An operator's console for a stone workshop needs a small desk on its front for keyboard and mouse. The datum is the middle of the console's front face, at the height of the desk's top.
- The front is flat sheet, 550 mm wide; the desk is welded to it.
- The keyboard is 430 x 135 mm and centred. The mouse, 62 x 106 mm, is used to its right, about 305 mm from the middle.
- Leads pass down through a 16 mm grommet hole 245 mm to the right and 50 mm forward.
- Two 3 mm ribs are welded under the desk, 272 mm to either side.
- Plug sockets on the console begin 73 mm below.
- People lean on the front edge with 300 N, and pull the console about by the desk.
- Wet hands, stone dust; 60 a year.

I make the desk a shallow tray turned upside down: 1.5 mm DC01 with all four edges folded down 55 mm. The flat top wipes clean, and the deep edges give thin sheet its stiffness. They end 18 mm above the sockets. Leaning with 300 N at 180 mm is 54 N m, which the 55 mm high rear edge and the ribs pass into the console as about 1 kN at top and bottom.

It is 680 mm wide and set 60 mm to the right. On the left it ends almost flush with the console, and on the right it reaches 400 mm, so the mouse has room to move.

A slot 90 x 22 mm in the front edge, at the right, lets fingers in to pull the console along. The strip below it is too weak for that alone: it is 10 mm high, and its right end hangs on 10.5 mm of sheet beside the open corner. Half of a 200 N pull, 27 mm below the slot's upper edge, would bend that sheet with 2.7 N m, or about 690 MPa, and DC01 yields at 280 MPa at most. So a 10 mm round bar of mild steel S235, 125 mm long, runs behind the strip and is welded to the right rib and the right edge; the same pull stresses it to about 64 MPa. It stands 3.5 mm behind the strip, where its whole end meets the right edge, and 1 mm higher, so that fingers pull on the bar and not on the sheet. That leaves them 21 mm of the slot's height. Notched corners let the four folds be made without touching. The desk is laser-cut, and its edges are broken by 0.3 mm with a brush or flap disc, so that the slot doesn't cut fingers. It is then folded and welded on, the bar is welded in after the right rib, and all is powder-coated with the console.

CAD program (build123d, mm):

```python
"""Desk, drawn upside down: the origin is the middle of its top face, 60 mm right and 90 mm forward of the brief's datum; x points right, y forward and z down."""

from build123d import *

DOWN = (0, 0, -1)
SKIN = 1.5  # sheet thickness
DESK_W = 680
DESK_D = 180
DESK_H = 55
DESK_X = 60
DESK_SLOT_W, DESK_SLOT_H, DESK_SLOT_AT = 90, 22, (280, 34)  # a hand hole in its front
DESK_BAR_D, DESK_BAR_L, DESK_BAR_AT = 10, 125, (80, 49)  # a round bar behind the strip under the hole, from the right edge to the right rib
GROMMET_HOLE = 16
DESK_LEAD = (245, -50)  # from the brief's datum, to the right and to the rear


def facing(way, points):
    """A place at each point, with its z axis along way."""
    return [Plane(p, z_dir=way).location for p in points]


def sink(profile, way, points):
    """Holes of a turned profile (radius, depth), entered from way."""
    outline = [(0, 0, 0), *((r, 0, -depth) for r, depth in profile)]
    outline += [(0, 0, outline[-1][2])] * (outline[-1][0] > 0)
    with Locations(*facing(way, points)):
        add(Solid.revolve(Face(Wire.make_polygon(outline)), 360, Axis.Z), mode=Mode.SUBTRACT)


def drill(d, depth, way, points):
    sink([(d / 2, 0), (d / 2, depth)], way, points)


def beside(points, gap):
    """The line that runs gap to the left of a line."""
    runs = [(Vector(b) - Vector(a)).normalized() for a, b in zip(points, points[1:])]
    lefts = [Vector(-run.Y, run.X) for run in runs]
    mitres = [(a + b) / (1 + a.dot(b)) for a, b in zip(lefts[:1] + lefts, lefts + lefts[-1:])]
    return [tuple(Vector(p) + m * gap)[:2] for p, m in zip(points, mitres)]


def folded(points, t, radius=None):
    """Section of a bent sheet: one face follows the points, and the metal lies to their left."""
    radius, other = radius or t, beside(points, t)
    with BuildSketch() as sketch:
        Polygon(*points, *other[::-1], align=None)
        for k in range(1, len(points) - 1):
            left = (Vector(points[k]) - Vector(points[k - 1])).cross(Vector(points[k + 1]) - Vector(points[k])).Z > 0
            for corner, r in ((points[k], radius + t * left), (other[k], radius + t * (not left))):
                fillet(sketch.vertices().sort_by_distance(corner)[0], r)
    return sketch.sketch


def pan(w, h, depth, t):
    """A sheet on z = 0 with its four edges folded up, notched at the corners."""
    for plane, across, along in ((Plane.XZ, w, h), (Plane.YZ, h, w)):
        section = folded([(-across / 2, depth), (-across / 2, 0), (across / 2, 0), (across / 2, depth)], t)
        extrude(plane * section, along / 2 - 3 * t, both=True)


with BuildPart() as desk:
    pan(DESK_W, DESK_D, DESK_H, SKIN)
    with BuildSketch(Plane.XZ.offset(-DESK_D / 2)), Locations(DESK_SLOT_AT):
        RectangleRounded(DESK_SLOT_W, DESK_SLOT_H, 5)
    extrude(amount=SKIN, mode=Mode.SUBTRACT)
    with Locations(*facing((-1, 0, 0), [(DESK_W / 2 - SKIN, *DESK_BAR_AT)])):  # welded in; it takes the pull
        Cylinder(DESK_BAR_D / 2, DESK_BAR_L, align=(Align.CENTER, Align.CENTER, Align.MIN))
    drill(GROMMET_HOLE, SKIN, DOWN, [(DESK_LEAD[0] - DESK_X, -DESK_LEAD[1] - DESK_D / 2, 0)])  # for the leads of keyboard and mouse

result = desk.part
```
